We need a holder that anchors a robot arm's wiring harness beside a joint, so that the harness's twisting never reaches the plugs. It serves four places in each arm, so 6,000 a year.

Each place has a flat seat with two M3 threads 12 mm apart. The harness runs square to the seat. Its axis passes 17.5 mm to one side of the line through the threads, level with their midpoint, and the bundle is up to 16 mm thick. In one place it is tied 16 mm above the seat. In the other three it passes down through a window, whose edge is 6 mm from the line of threads, and is tied 14.5 mm below the seat. One part must suit all four. The harness is held by an ordinary cable tie, which must not slide along. Indoors and dry.

The harness runs square to the seat, so the part is an angle: a foot for the screws and a leg for the tie. I laser cut it from 1.5 mm DC01 sheet, bend it once and zinc plate it.

The foot is 22 x 14 mm, with two 3.4 mm holes 12 mm apart and 9.5 mm from the leg's outer face. That puts the harness's axis 8 mm off the leg, enough for a 16 mm bundle. The leg's inner face is 8 mm from the holes, so it passes the window's edge with 2 mm to spare, and the 1.5 mm inside bend fits there too. Either face of the foot can therefore lie on the seat.

The leg is 24 mm high. At 16 mm two round-bottomed notches, 6 mm wide, leave a neck of 10 mm. The tie sits in them and cannot slide either way, and 5 mm of full-width leg remains beyond it.

The part in build123d (millimetres):

```python
"""Cable plate. An angle whose waisted leg takes the harness's tie.

The origin is where the outer faces of foot and leg would meet, midway across the width. The leg rises along z,
the line of threads is at y = 9.5 and the harness's axis at y = -8.
"""

from math import acos, degrees
from build123d import *

CLEARANCE = {3: 3.4, 4: 4.5, 5: 5.5, 6: 6.6, 8: 9, 10: 11}
TIE_SHEET, TIE_FOOT, TIE_LEG, TIE_NECK, TIE_HOLES = 1.5, (22, 14), 24, 10, (12, 9.5)
TIE_AT = 16
Z = Vector(0, 0, 1)
CUT = Mode.SUBTRACT
SIDES = (-1, 1)


def wrap(circles, inset=0):
    """Tangent lines and arcs, anticlockwise round circles (x, y, r); a negative radius is a hollow."""
    rounds = [(Vector(x, y), r - inset) for x, y, r in circles]
    spans = []
    for (a, ra), (b, rb) in zip(rounds, rounds[1:] + rounds[:1]):
        out = (b - a).normalized().rotate(Axis.Z, -degrees(acos((ra - rb) / (b - a).length)))
        spans.append((a + out * ra, b + out * rb))
    with BuildSketch() as sketch:
        with BuildLine():
            for (start, end), (following, _) in zip(spans, spans[1:] + spans[:1]):
                Line(start, end)
                if (following - end).length > 1e-6:
                    TangentArc(end, following, tangent=end - start)
        make_face()
    return sketch.sketch


def outline(corners, inset=0):
    """A polygon with rounded corners (x, y, r), anticlockwise."""
    points, circles = [Vector(x, y) for x, y, _ in corners], []
    for k, (_, _, r) in enumerate(corners):
        before = Z.cross((points[k] - points[k - 1]).normalized())
        after = Z.cross((points[(k + 1) % len(points)] - points[k]).normalized())
        hand = 1 if before.cross(after).Z > 0 else -1
        radius = hand * max(r - hand * inset, 1) if r else 0
        centre = points[k] + (before + after) * ((inset + radius) / (1 + before.dot(after)))
        circles.append((centre.X, centre.Y, radius))
    return wrap(circles)


def discs(d, points=((0, 0),)):
    with BuildSketch() as sketch:
        with Locations(*[p[:2] for p in points]):
            Circle(d / 2)
    return sketch.sketch


def tongues(screws, r, reach=14):
    """A round-ended slot from each point (x, y, heading), with its end centres `reach` apart; here the notches for the tie."""
    with BuildSketch() as sketch:
        for x, y, heading in screws:
            with Locations(Pos(x, y) * Rot(Z=heading) * Pos(reach / 2, 0)):
                SlotCenterToCenter(reach, 2 * r)
    return sketch.sketch


def prism(sketch, plane, start, end, draft=0, mode=Mode.ADD):
    """Extrudes a sketch along a plane's normal; with draft it narrows toward the end."""
    solid = extrude(sketch, abs(end - start), dir=Z, taper=draft, mode=Mode.PRIVATE)
    add(plane.offset(start) * (solid if end > start else solid.mirror(Plane.XY)), mode=mode)


def across(sketch, y0, y1, draft=0, mode=Mode.ADD):
    """Extrudes a side view from y0 to y1."""
    prism(sketch, Plane.XZ, -y0, -y1, draft, mode)


TIE_SCREWS = [(side * TIE_HOLES[0] / 2, TIE_HOLES[1]) for side in SIDES]


def tie_waist(at):
    return tongues([(side * (TIE_NECK / 2 + 3), at, 90 - 90 * side) for side in SIDES], 3)


wide, long = TIE_FOOT
t = TIE_SHEET
with BuildPart() as plate:
    prism(outline([(0, 0, 2 * t), (long, 0, 0), (long, t, 0), (t, t, t), (t, TIE_LEG, 0), (0, TIE_LEG, 0)]), Plane.YZ, -wide / 2, wide / 2)
    across(tie_waist(TIE_AT), 0, t, mode=CUT)
    prism(discs(CLEARANCE[3], TIE_SCREWS), Plane.XY, 0, t, mode=CUT)

result = plate.part
```
